This deck is the base of a small four-wheel football robot for schools. Datum: floor under the robot's middle, x left, y rearward, z up, in mm.

- Four gearmotors: axles at y ±66.5, z 32.5; mounting faces at x ±41, bodies inboard and 22.5 high. From each axle toward the middle: a 4 mm peg at 11, two M3 holes at 20.5, 17.5 apart in height. Shafts are 5.4 mm. Motors must come out downward.
- Wheels: 65 x 26, centred at x ±61.5.
- Six M3 pillars stand at z 46: (±35, ±86) and (±45, 0).
- Scoop: M3 at x 0 and ±33, z 39.5, on a face at y -120.
- Board spacers: M3 at (±16, -36) and (±16, 28).
- Grommets for 9 mm holes in 1 mm panel: (±34, 0).
- Battery 30 wide, with a 20 mm strap round it at y 72.
- Load: 15 N in all, 0.15 N·m per wheel.
- 1,000 a year, indoors.

Everything hangs from or stands on one plate, so I cut and fold it from a single sheet. The grommets ask for 1 mm, and DC01 folds easily. At 1,000 a year, laser and brake need no special die.

The wheel cut-outs are 69 mm long, 2 mm clear at each end of the wheel as seen from above. Their metal supplies four tabs, folded down at x ±41 to carry the motors. Each tab has a 7.5 mm slot for the shaft and a 4.5 mm slot for the peg, both open below so that the motor drops out. The upper motor screw's hole would end only 1 mm from the bend, so it runs on through the bend as a slot and cannot be pulled out of shape.

Flanges 10 mm deep stiffen the edges, and the front one takes the scoop. The corners beyond the cut-outs are narrow strips and remain the weak spot.

The part in FreeCAD (millimetres):

```python
"""Lower deck. Its underside lies on z = 0 here, which is 45 mm above the floor; x and y are as in the brief."""

import math

import FreeCAD as App
import Part
from FreeCAD import Vector

SHEET = 1
BEND_R = 1
OUTER_R = BEND_R + SHEET
RELIEF_R = 0.8  # round relief where a bend ends
EDGE_R = 1
M3_HOLE = 3.4
SLOT_W = 3
WHEEL_D = 65
WHEELBASE = 133
AXLE_Z, AXLE_Y = WHEEL_D / 2, WHEELBASE / 2
DECK_L, DECK_W, DECK_CORNER = 240, 150, 17
FLANGE = 10
FLANGE_HOLE_DROP = 6.5
LOWER_Z = AXLE_Z + 12.5  # underside
END_PILLAR, MID_PILLAR_X = (35, 86), 45
GRID_X, GRID_Y = 22.4, 37
BOARD_HOLES = (18, 57.5)  # for the buyer's own boards
GROMMET_X = 34
GROMMET_HOLE = 9
ARCH_Y0, ARCH_Y1 = 32, 101  # wheel cut-outs
LOWER_SLOT_AT, LOWER_SLOT_L = (33, 112), 38
SIDE_SLOT_AT, SIDE_SLOT_L = (65, 14), 22
SIDE_HOLE_PITCH, END_HOLE_PITCH, CORNER_HOLE_PITCH = 14, 16.5, 9.5
CORNER_FLANGE_L = 18.5
LOWER_HOLES = ((18, 86), (0, 101))
MOTOR_X, TAB_Y0, TAB_Y1, TAB_BOTTOM, TAB_CORNER = 41, 40, 78, 19, 4  # the motor tabs' inner face and deep part
TAB_SHAFT_SLOT, TAB_PEG_SLOT = 7.5, 4.5  # for a TT gearmotor's shaft and peg; open below, so that a motor drops out
MOTOR_HOLE_X, MOTOR_HOLE_PITCH, PEG_X = -20.5, 17.5, -11
PCB_Y = -4
PCB_HOLES = (32, 64)
CELL_L = 30
STRAP_W = 20
STRAP_R = 1.5
STRAP_Y = 72
SIDES = (1, -1)


def mirrored(x, y):
    """A point and its mirror images in both axes."""
    return sorted({(i * x, j * y) for i in SIDES for j in SIDES})


PILLARS = mirrored(*END_PILLAR) + mirrored(MID_PILLAR_X, 0)
PCB_CORNERS = mirrored(PCB_HOLES[0] / 2, PCB_HOLES[1] / 2)
STANDOFFS = [(x, y + PCB_Y) for x, y in PCB_CORNERS]


def hinge(x, y, turn):
    return App.Placement(Vector(x, y, 0), App.Rotation(Vector(0, 0, 1), turn))


def across(width):
    return [(-width / 2, width / 2)]


def plate(points):
    corners = [Vector(x, y, 0) for x, y in points]
    return Part.Face(Part.makePolygon(corners + corners[:1])).extrude(Vector(0, 0, SHEET))


def upright_edges(shape, wanted):
    """The edges through the sheet's thickness whose centres are wanted."""
    return [e for e in shape.Edges if e.BoundBox.ZLength > SHEET / 2 and wanted(e.CenterOfMass)]


def hole(x, y, radius=M3_HOLE / 2):
    return Part.makeCylinder(radius, 3 * SHEET, Vector(x, y, -SHEET))


def slot(x, y, length, width, rotation=0):
    """A cutter for a slot; the length is between the centres of its ends."""
    a, r, z = length / 2, width / 2, -SHEET
    outline = Part.Wire([
        Part.LineSegment(Vector(-a, -r, z), Vector(a, -r, z)).toShape(),
        Part.Arc(Vector(a, -r, z), Vector(a + r, 0, z), Vector(a, r, z)).toShape(),
        Part.LineSegment(Vector(a, r, z), Vector(-a, r, z)).toShape(),
        Part.Arc(Vector(-a, r, z), Vector(-a - r, 0, z), Vector(-a, -r, z)).toShape(),
    ])
    cutter = Part.Face(outline).extrude(Vector(0, 0, 3 * SHEET))
    return cutter.transformed(hinge(x, y, rotation).toMatrix())


def flange(at, spans, leaf):
    """The bend and the leaf beyond it."""
    beyond = App.Placement(Vector(0, BEND_R, -BEND_R), App.Rotation(Vector(1, 0, 0), -90))
    parts = [leaf.transformed((at * beyond).toMatrix())]
    for start, end in spans:
        section = Part.Face(Part.makePolygon([
            Vector(start, 0, 0), Vector(start, 0, SHEET), Vector(end, 0, SHEET), Vector(end, 0, 0), Vector(start, 0, 0),
        ]))
        bend = section.revolve(Vector(0, 0, -BEND_R), Vector(-1, 0, 0), 90)
        parts.append(bend.transformed(at.toMatrix()))
    return parts


TOP_X, TOP_Y = DECK_W / 2 - OUTER_R, DECK_L / 2 - OUTER_R
TOP_CORNER = DECK_CORNER - OUTER_R * (2 - math.sqrt(2))
END_W = 2 * (TOP_X - TOP_CORNER - RELIEF_R)
CORNER_W = TOP_CORNER * math.sqrt(2) - 2 * RELIEF_R
LEAF = FLANGE - OUTER_R
LEAF_HOLE = FLANGE_HOLE_DROP - OUTER_R
LOWER_LEAF_Z = LOWER_Z - BEND_R


def corner_hinge(i, j):
    return hinge(i * (TOP_X - TOP_CORNER / 2), j * (TOP_Y - TOP_CORNER / 2), math.degrees(math.atan2(-i, j)))


def deck_top():
    """The outline, still without wheel cut-outs, and the holes for pillars, grommets and boards."""
    x, y = TOP_X - TOP_CORNER, TOP_Y - TOP_CORNER
    top = plate([(x, TOP_Y), (TOP_X, y), (TOP_X, -y), (x, -TOP_Y), (-x, -TOP_Y), (-TOP_X, -y), (-TOP_X, y), (-x, TOP_Y)])
    cutters = [hole(*p, RELIEF_R) for p in mirrored(x, TOP_Y)]
    cutters += [hole(*p) for p in PILLARS + mirrored(*BOARD_HOLES)]
    cutters += [hole(*p, GROMMET_HOLE / 2) for p in mirrored(GROMMET_X, 0)]
    return top.cut(cutters)


def plain_leaf(width, holes, pitch):
    leaf = Part.makeBox(width, LEAF, SHEET, Vector(-width / 2, 0, 0))
    leaf = leaf.makeFillet(EDGE_R, upright_edges(leaf, lambda c: c.y > LEAF / 2))
    return leaf.cut([hole((n - (holes - 1) / 2) * pitch, LEAF_HOLE) for n in range(holes)])


def motor_tab(i, j):
    """The tab for one gearmotor; the upper screw's slot runs right through the bend"""
    way, axle = -i * j, LOWER_LEAF_Z - AXLE_Z
    deep = LOWER_LEAF_Z - TAB_BOTTOM
    near, far, start, end, screw = (way * (y - AXLE_Y) for y in (ARCH_Y0 + 2 * RELIEF_R, ARCH_Y1 - 2 * RELIEF_R, TAB_Y0, TAB_Y1, AXLE_Y + MOTOR_HOLE_X))
    leaf = plate([(near, 0), (far, 0), (far, LEAF), (end, deep), (start, deep), (near, LEAF)])
    leaf = leaf.makeFillet(TAB_CORNER, upright_edges(leaf, lambda c: c.y > LEAF / 2))
    leaf = leaf.cut([slot(x, deep, 2 * (deep - axle), width, 90) for x, width in ((0, TAB_SHAFT_SLOT), (way * PEG_X, TAB_PEG_SLOT))])
    mouths = upright_edges(leaf, lambda c: abs(c.y - deep) < 1e-4 and PEG_X - TAB_PEG_SLOT < way * c.x < TAB_SHAFT_SLOT)
    leaf = leaf.makeFillet(EDGE_R, mouths)
    leaf = leaf.cut([
        hole(screw, axle + MOTOR_HOLE_PITCH / 2),
        slot(screw, 0, 2 * axle - MOTOR_HOLE_PITCH, M3_HOLE, 90),
    ])
    spans = [(min(near, far), screw - M3_HOLE / 2), (screw + M3_HOLE / 2, max(near, far))]
    return flange(hinge(i * (MOTOR_X - BEND_R), j * AXLE_Y, -90 * i), spans, leaf)


def wheel_arch(i, j):
    """A cutter for one wheel cut-out, with the reliefs and the screw's notch along the motor tab's bend."""
    root, outside = MOTOR_X - BEND_R, MOTOR_X - BEND_R + DECK_W / 2

    def point(x, y):
        return Vector(i * x, j * y, -SHEET)

    edges = []
    last = point(outside, ARCH_Y0)
    for y, radius in ((ARCH_Y0 + RELIEF_R, RELIEF_R), (AXLE_Y + MOTOR_HOLE_X, M3_HOLE / 2), (ARCH_Y1 - RELIEF_R, RELIEF_R)):
        first, after = point(root, y - radius), point(root, y + radius)
        edges.append(Part.LineSegment(last, first).toShape())
        edges.append(Part.Arc(first, point(root - radius, y), after).toShape())
        last = after
    edges.append(Part.LineSegment(last, point(outside, ARCH_Y1)).toShape())
    edges.append(Part.LineSegment(point(outside, ARCH_Y1), point(outside, ARCH_Y0)).toShape())
    return Part.Face(Part.Wire(edges)).extrude(Vector(0, 0, 3 * SHEET))


def strap_slot(x, y):
    width, length = 2 * STRAP_R, STRAP_W + 2 * EDGE_R
    cutter = Part.makeBox(width, length, 3 * SHEET, Vector(x - width / 2, y - length / 2, -SHEET))
    return cutter.makeFillet(EDGE_R, upright_edges(cutter, lambda c: True))


def lower_deck():
    spare = (CORNER_W - CORNER_FLANGE_L) / 2
    cutters = [wheel_arch(i, j) for i, j in mirrored(1, 1)]
    grid = [(i * GRID_X, j * GRID_Y) for i in (-1, 0, 1) for j in range(-2, 3)]
    cutters += [hole(*p) for p in grid + STANDOFFS + [p for at in LOWER_HOLES for p in mirrored(*at)]]
    cutters += [slot(*p, LOWER_SLOT_L - SLOT_W, SLOT_W) for p in mirrored(*LOWER_SLOT_AT)]
    cutters += [slot(*p, SIDE_SLOT_L - SLOT_W, SLOT_W, 90) for p in mirrored(*SIDE_SLOT_AT)]
    cutters += [strap_slot(i * CELL_L / 2, STRAP_Y) for i in SIDES]  # battery strap
    top = deck_top().cut(cutters)

    flanges = []
    for i, j in mirrored(1, 1):
        flanges += motor_tab(i, j)
    end_leaf = plain_leaf(END_W + 2 * RELIEF_R, 7, END_HOLE_PITCH)
    for j in SIDES:
        flanges += flange(hinge(0, j * TOP_Y, 90 - 90 * j), across(END_W), end_leaf)
    side_leaf = plain_leaf(2 * ARCH_Y0, 5, SIDE_HOLE_PITCH)
    for i in SIDES:
        flanges += flange(hinge(i * TOP_X, 0, -90 * i), across(2 * ARCH_Y0), side_leaf)
    corner = plain_leaf(CORNER_FLANGE_L + 2 * RELIEF_R, 2, CORNER_HOLE_PITCH)  # it all but meets the end flange
    for i, j in mirrored(1, 1):
        flanges += flange(corner_hinge(i, j) * hinge(-i * j * spare, 0, 0), across(CORNER_FLANGE_L), corner)
    return top.multiFuse(flanges).removeSplitter()


result = lower_deck()
Part.show(result)
```
